This closes the top of a round floor robot. Datum: floor under its centre; x left, y rearward, z up, mm. Body radius 165, roof z 74.

- Chassis: six towers, tops z 56, at x/y ±71/-119, ±117/-73, ±111/93, with 3.2 holes from below. Its front wall, radius 149.4, ends at z 35; its rear rim, radius 161.6, at z 22.8.
- Bumper ahead of y 2: inside radius 153.7, moves back 4, and up to 2.8 to either side as it does. Two fingers, 8 wide, reach in to ±48/-138, z 60 to 64.
- Turret, centre 0/-32, needs level ground: hooks 8 wide at 8/0, -32/-24, -8/-63 slide 3 rearward, toes at z 70.5; screw 32.5/-64.5; 24.4 motor hangs at 31/-12, plug at 0/-18.
- Buttons: 48 × 18 at 0/-111.
- Brush deck: stop it at 70/-8, z 49.8, 30 N.
- Hold down inlet frame (32/30, z 57) and switches (±121/44, z 62.4).
- Bin enters from behind, x -8 to 82, top z 66; its latch hooks at 30/154.3.
- Blower exhausts rearward at x -28, z 29 to 45.
- Wall sensor looks right at y 28, z 46.
- Dock receiver, 16 wide, looks forward at x 0, z 43.

Electronics lie beneath. 300,000 yearly.

One moulding can carry all these stops and keepers, so I use flame-retardant ABS, with 3 mm sides and a 3.4 mm roof.

The rear half has the full body radius. The front half shrinks to about 149.2 at the bumper's lip, which leaves 4.5 mm for a travel of 4.

Six bosses, 6.6 across, hang down to the towers and take 2.9 mm screws from below, so they don't show on top. The deck's stop is a 7 mm post with a 4 mm core, tapered by its draft: 30 N on 21 mm² at the tip is 1.4 MPa. Thin ribs guide the bin, and a short rib at the rear edge catches its latch.

Eight slots of 2.4 × 22 mm, which narrow inward, give the exhaust about 370 mm². They and the sensor's slot face sideways, so the mould needs slides there.

A 2 mm deep panel shapes the roof. It stops about 4 mm short of the turret, whose foot therefore stands level.

CAD program (FreeCAD, mm):

```python
"""Top cover."""

import FreeCAD as App
import Part
from FreeCAD import Vector
from math import acos, cos, degrees, radians, sin, tan

R = 165
TOP = 74
EDGE_R = 8
SHOULDER_R = 162.6  # the side leans in toward the top
WALL, PLATE = 3, 3.4  # sides; floor and roof
DRAFT = 0.5
CEILING = TOP - PLATE
NOSE_R, NOSE_Z = 149.4, 35  # front wall of the chassis
SKIRT_Z = 18
SEAM_Y = 7  # the cover's full-width rear half starts here
FACET_Y, FACET_SLOPE = 104, 3
PANEL = [(-112, -36), (112, -36), (72, 128), (-72, 128)]
PANEL_FLOOR = [(-101, -19), (101, -19), (67, 121), (-67, 121)]
PANEL_DEPTH = 2
FLUTES = [((52, -2), (82, 38), TOP - PANEL_DEPTH), ((34, -56), (62, -89), TOP)]
SIDE_SLOT = (16, 44, 43, 49)  # y and z of the wall sensor's opening
VENT_X, VENT_PITCH, VENT_SLOTS, VENT_Z = -43, 4.2, 8, (26, 48)  # exhaust
COVER_POSTS = [(side * x, y) for x, y in ((71, -119), (117, -73), (111, 93)) for side in (1, -1)]
COVER_POST_Z = 56
PILOT_S = 1.7
BOSS_S = 5.2
PILOT_L = 2.3
BOSS_L = 6.6
GROOVE_Z = 23
WINDOW_Z = 43
BUTTON_Y = -111
BUTTON_L = 48
BUTTON_W = 18
TURRET_Y = -32
TURRET_R = 42
TURRET_BULGE_R, TURRET_BULGE_ANGLE = 15, 33
TURRET_EAR = (46, -45)  # radius, angle
TURRET_HOOKS, HOOK, HOOK_SLIDE = [(8, 32), (-32, 8), (-8, -31)], (8, 2.4, 2), 3  # width, stem, toe
LIDAR_MOTOR_R = 37
TURRET_PLUG = (14, 16, 5)
TURRET_PLUG_Y = 14
PINION = 12
STAGE_1, STAGE_2 = (0.5, 48), (0.6, 50)  # module, teeth
WHEEL_STAGE = (0.8, 42)
U_1 = STAGE_1[0] * (PINION + STAGE_1[1]) / 2
U_2 = U_1 + STAGE_2[0] * (PINION + STAGE_2[1]) / 2
U_WHEEL = U_2 + WHEEL_STAGE[0] * (PINION + WHEEL_STAGE[1]) / 2
WHEEL_W = 17
TRACK = 225
AXLE_Y = 5
WHEEL_GAP = 1.5
ARM_X = TRACK / 2 + WHEEL_W / 2 + WHEEL_GAP
DROP = 29  # degrees
LEVER_L = 28.6
LEVER_LEAN = 12
LEVER_R = 4
LEVER_T = 3.2
CARRIER_ROOF = 56.6
SWITCH = (12.8, 6.5, 5.8)  # long-stroke detector switch, which trips after 0.7
PLUNGER_X = 3.5
PLUNGER_OUT = 3.5
DROP_PUSH = 2
ROLLER_Y = -8
ROLLER_Z = 20
CHAMBER_R = 21.5
DECK_WALL = 2.6
DECK_PIVOT_Y = -58
DECK_FLOAT = 6.5
THROAT = (2, 62, 22, 38)  # x and z
THROAT_X = sum(THROAT[:2]) / 2
FRAME_T, FRAME_TOP = 1.6, 57  # inlet frame
DECK_STOP = (70, ROLLER_Y)
BIN = [(-8, 34.5), (82, 34.5), (82, 134), (58, 146), (-8, 146)]
BIN_TOP = 66
BAY_Y = 29.5
BAY_PLAY = (0.6, 0.15)
LATCH_X = 30
LATCH_W = 18.6
LATCH_Y = 154.3
BOARD_Z, BOARD_T = 57.5, 1.6
BUMP_SWITCH_X = 48
Z_AXIS = Vector(0, 0, 1)
LEVEL = App.Rotation()
FRONT = App.Rotation(Vector(1, 0, 0), 90)  # profiles in x and z; their normal points forward
SIDE = App.Rotation(Vector(1, 1, 1), 120)  # profiles in y and z; their normal points to the left


def polar(radius, angle, centre=(0, 0)):
    return Vector(centre[0] + radius * cos(radians(angle)), centre[1] + radius * sin(radians(angle)), 0)


def ring_of(radius, angles, centre=(0, 0)):
    return [polar(radius, angle, centre) for angle in angles]


def polygon(points, radius=0, grow=0):
    """Corners may carry their own radius as a third number; grow moves every side outward."""
    corners = [Vector(point[0], point[1], 0) for point in points]
    count = len(corners)
    bends = []
    for i, point in enumerate(points):
        before = (corners[i] - corners[i - 1]).normalize()
        after = (corners[(i + 1) % count] - corners[i]).normalize()
        outward = (before - after).normalize()
        half = before.getAngle(after) / 2
        round_off = max(point[2] if len(point) > 2 else radius, 0)
        corner = corners[i] + outward * (grow / cos(half))
        reach = round_off * tan(half)
        middle = corner - outward * (round_off * (1 / cos(half) - 1))
        bends.append((corner - before * reach, middle, corner + after * reach, round_off))
    edges = []
    for i, (start, middle, end, round_off) in enumerate(bends):
        if round_off > 0:
            edges.append(Part.Arc(start, middle, end).toShape())
        edges.append(Part.LineSegment(end, bends[(i + 1) % count][0]).toShape())
    return Part.Wire(edges)


def rect(x0, x1, y0, y1):
    return [(x0, y0), (x1, y0), (x1, y1), (x0, y1)]


def centred(width, height, at=(0, 0)):
    return rect(at[0] - width / 2, at[0] + width / 2, at[1] - height / 2, at[1] + height / 2)


def capsule(stations, grow=0):
    """The outline that wraps two circles (x, radius) on the x axis."""
    (x0, r0), (x1, r1) = [(x, radius + grow) for x, radius in stations]
    angle = degrees(acos((r0 - r1) / (x1 - x0)))
    first = ring_of(r0, (angle, 180, -angle), (x0, 0))
    last = ring_of(r1, (-angle, 0, angle), (x1, 0))
    return Part.Wire([
        Part.Arc(*first).toShape(),
        Part.LineSegment(first[2], last[0]).toShape(),
        Part.Arc(*last).toShape(),
        Part.LineSegment(last[2], first[0]).toShape(),
    ])


def bar(start, end, width):
    """A round-ended bar between two points."""
    run = end - start
    outline = capsule([(0, width / 2), (run.Length, width / 2)])
    outline.Placement = App.Placement(start, App.Rotation(Vector(1, 0, 0), run))
    return outline


def drafted(outlines, start, end, draft=DRAFT, on=LEVEL, radius=0):
    """Solids that stand on the outlines at start, and narrow by the draft toward end."""
    narrowing = abs(end - start) * tan(radians(draft))
    solids = []
    for points in outlines:
        foot = polygon(points, radius).translated(Vector(0, 0, start))
        head = polygon(points, radius - narrowing, -narrowing).translated(Vector(0, 0, end))
        solid = Part.makeLoft([foot, head], True, True)
        solid.Placement = App.Placement(Vector(0, 0, 0), on)
        solids.append(solid)
    return solids


def cones(diameter, points, start, end, draft=DRAFT):
    """Round posts or holes that narrow by the draft toward end."""
    height = abs(end - start)
    return [Part.makeCone(diameter / 2, diameter / 2 - height * tan(radians(draft)), height,
                          Vector(point[0], point[1], start), Vector(0, 0, end - start)) for point in points]


def pilots(diameter, points, mouth, floor):
    """Deep screw holes, which taper so that their pins draw."""
    return cones(diameter + 0.12, points, mouth, floor, DRAFT + 0.1)


def spun(profile, towards):
    """The solid of a profile (radius, z) revolved about z, with its seam in a direction."""
    face = Part.Face(polygon(profile))
    face.Placement = App.Placement(Vector(0, 0, 0), App.Rotation(Z_AXIS, towards) * FRONT)
    return face.revolve(Vector(0, 0, 0), Z_AXIS, 360)


TURRET = Vector(0, TURRET_Y, 0)
LIDAR_MOTOR_AT = polar(LIDAR_MOTOR_R, TURRET_BULGE_ANGLE)
DROP_SWITCH = (ARM_X + LEVER_T / 2 - PLUNGER_X, U_WHEEL - LEVER_L * sin(radians(DROP - LEVER_LEAN)) - LEVER_R + DROP_PUSH - PLUNGER_OUT)
BOARD_TOP = BOARD_Z + BOARD_T
BIN_X = (BIN[0][0], BIN[1][0])
BIN_FRONT = BIN[0][1]
BAY_X = (BIN_X[0] - BAY_PLAY[0], BIN_X[1] + BAY_PLAY[1])


def turret_outline(grow, z):
    outline = capsule([(0, TURRET_R), (LIDAR_MOTOR_R, TURRET_BULGE_R)], grow)
    outline.Placement = App.Placement(TURRET + Vector(0, 0, z), App.Rotation(Z_AXIS, TURRET_BULGE_ANGLE))
    return outline


def flank(z):
    """Radius of the body's side at a height."""
    return R - (R - SHOULDER_R) * (z - GROOVE_Z) / (TOP - GROOVE_Z)


def panel_recess(inset):
    """The trapezoid dish in the top, less the level land under the turret."""
    rim = polygon([(*point, radius + inset) for point, radius in zip(PANEL, (3, 3, 12, 12))], grow=inset / 2)
    floor = polygon([(*point, radius + inset) for point, radius in zip(PANEL_FLOOR, (3, 3, 9, 9))], grow=inset / 2)
    dish = Part.makeLoft([floor.translated(Vector(0, 0, TOP - PANEL_DEPTH - inset)),
                          rim.translated(Vector(0, 0, TOP + 0.05 - inset))], True, True)
    land = Part.makeLoft([turret_outline(6 - inset, TOP - 6),
                          turret_outline(6 - inset - 7 * tan(radians(20)), TOP + 1)], True, True)
    return dish.cut(land)


def dome(inset):
    """The top cover's outer form, or that form set in by so much."""
    top, low = TOP - inset * PLATE / WALL, SKIRT_Z - bool(inset)
    nose_low = NOSE_Z - bool(inset)
    fall = tan(radians(FACET_SLOPE))
    rear = spun([(0, low), (flank(low) - inset, low), (SHOULDER_R - inset, top, EDGE_R - inset), (0, top)], -90)
    rear = rear.common(drafted([rect(-200, 200, SEAM_Y + inset, 200)], low, TOP)[0])
    nose = spun([(0, nose_low), (NOSE_R + 0.2 - inset, nose_low), (NOSE_R - 0.3 - inset, top), (0, top)], 90)
    body = rear.fuse(nose).removeSplitter()
    facet = drafted([[(FACET_Y - 10, top + 10 * fall), (FACET_Y + 70, top - 70 * fall), (FACET_Y + 70, TOP + 2), (FACET_Y - 10, TOP + 2)]], -R, R, 0, SIDE)
    return body.cut(facet[0]).cut(panel_recess(TOP - top)).removeSplitter()


def button_outline(grow=0):
    reach = (BUTTON_L - BUTTON_W) / 2
    return bar(Vector(-reach, BUTTON_Y, 0), Vector(reach, BUTTON_Y, 0), BUTTON_W + 2 * grow)


def flute(start, end, level, depth=0.45, width=6):
    """A shallow crease that fades out at both ends."""
    start, end = Vector(*start, 0), Vector(*end, 0)
    run = end - start
    reach = run.Length * 0.6
    girth = (width / 2) ** 2 / (2 * depth)
    left, right = Vector(-reach, girth - depth * 1.44, 0), Vector(reach, girth - depth * 1.44, 0)
    arc = Part.Arc(left, Vector(0, girth, 0), right).toShape()
    sides = Part.makePolygon([right, Vector(reach, 0, 0), Vector(-reach, 0, 0), left])
    solid = Part.Face(Part.Wire([arc] + sides.Edges)).revolve(Vector(0, 0, 0), Vector(1, 0, 0), 360)
    solid.Placement = App.Placement((start + end) * 0.5 + Vector(0, 0, level + girth - depth), App.Rotation(Vector(1, 0, 0), run))
    return solid


FINGER_W = 8
DECK_STOP_Z = ROLLER_Z + (ROLLER_Y - DECK_PIVOT_Y) * sin(radians(DECK_FLOAT)) + CHAMBER_R + DECK_WALL


def cover_notches():
    """For the bin, the dock receiver and the bumper's fingers"""
    return (drafted([rect(BAY_X[0] - 0.5, BAY_X[1] + 0.5, 132, 170)], SKIRT_Z - 1, BIN_TOP + 0.3)
            + drafted([centred(40, 14, (0, -NOSE_R))], NOSE_Z - 1, WINDOW_Z + 9)
            + drafted([centred(FINGER_W + 7, 20, (side * BUMP_SWITCH_X, -141)) for side in (1, -1)], NOSE_Z - 1, BOARD_TOP + 6.4))


# screw bosses, the brush deck's upper stop, keepers of the drop switches and the inlet frame, bin guides and catch, ribs
pads = cones(BOSS_L, COVER_POSTS, TOP, COVER_POST_Z)
pads += cones(7, [DECK_STOP], TOP, DECK_STOP_Z)
pads += cones(4, [(side * DROP_SWITCH[0], AXLE_Y + DROP_SWITCH[1] - 2) for side in (1, -1)], TOP, CARRIER_ROOF + SWITCH[2] + 0.2)
keeper, behind = THROAT_X, BAY_Y + FRAME_T + 0.2
pads += drafted([rect(keeper - 1.3, keeper + 1.3, BAY_Y - 4, behind + 1)], TOP, FRAME_TOP + 0.2)
pads += drafted([rect(keeper - 4, keeper + 4, behind, behind + 2.2)], TOP, FRAME_TOP - 3)
pads += drafted([rect(x - 0.8, x + 0.8, BIN_FRONT + 2, 130) for x in (12, 70)], TOP, BIN_TOP + 0.3)
pads += drafted([centred(LATCH_W + 4, 2.2, (LATCH_X, LATCH_Y + 1.15))], TOP, BIN_TOP + 0.4, 0)
pads += drafted([centred(2.2, 80, (x, 110)) for x in (-124, -104, 92, 104, 124)]
                + [centred(70, 2.2, (side * 125, y)) for y in (82, 108) for side in (1, -1)], TOP, CEILING - 4, 0.8)
fittings = pads[0].fuse(pads[1:]).removeSplitter().common(dome(WALL / 2))

part = dome(0).cut(dome(WALL))
part = part.cut(cones(2 * NOSE_R + 1, [(0, 0)], SKIRT_Z - 1, NOSE_Z)[0]).removeSplitter()
part = part.fuse(fittings).removeSplitter()
part = part.cut([flute(*crease) for crease in FLUTES])

# under the turret: lidar motor, connector, hooks and the ear's screw
motor = TURRET + LIDAR_MOTOR_AT
openings = [
    button_outline(0.4),
    bar(motor, motor - Vector(0, HOOK_SLIDE, 0), 26),
    polygon(rect(-TURRET_PLUG[0] / 2 - 2.6, TURRET_PLUG[0] / 2 + 2.6,
                 TURRET_Y - 4 - HOOK_SLIDE, TURRET_Y + TURRET_PLUG_Y + TURRET_PLUG[1] / 2 + 0.6), 2),
]
openings += [polygon(rect(x - HOOK[0] / 2 - 0.15, x + HOOK[0] / 2 + 0.15,
                          TURRET_Y + y - HOOK[1] - HOOK_SLIDE - 0.3, TURRET_Y + y + 0.1)) for x, y in TURRET_HOOKS]
part = part.cut([Part.Face(outline.translated(Vector(0, 0, CEILING - 3))).extrude(Vector(0, 0, TOP - CEILING + 3)) for outline in openings])
ear = polar(*TURRET_EAR, (0, TURRET_Y))
part = part.fuse(cones(BOSS_S, [ear], CEILING + 1, CEILING - 4)[0]).removeSplitter()
part = part.cut(Part.makeCylinder(PILOT_S / 2, TOP - CEILING + 4, ear + Vector(0, 0, CEILING - 4)))
part = part.cut(pilots(PILOT_L, COVER_POSTS, COVER_POST_Z, CEILING - 1))
part = part.cut(cones(4, [DECK_STOP], DECK_STOP_Z - 0.1, CEILING - PANEL_DEPTH)[0])
part = part.cut(cover_notches())
part = part.cut(drafted([rect(*SIDE_SLOT)], -R - 1, -152, 1, SIDE, 2)[0])
part = part.cut(drafted([centred(2.4, VENT_Z[1] - VENT_Z[0], (VENT_X + k * VENT_PITCH, sum(VENT_Z) / 2)) for k in range(VENT_SLOTS)], -R - 1, -152, 1, FRONT, 1))

result = part.removeSplitter()
Part.show(result)
```
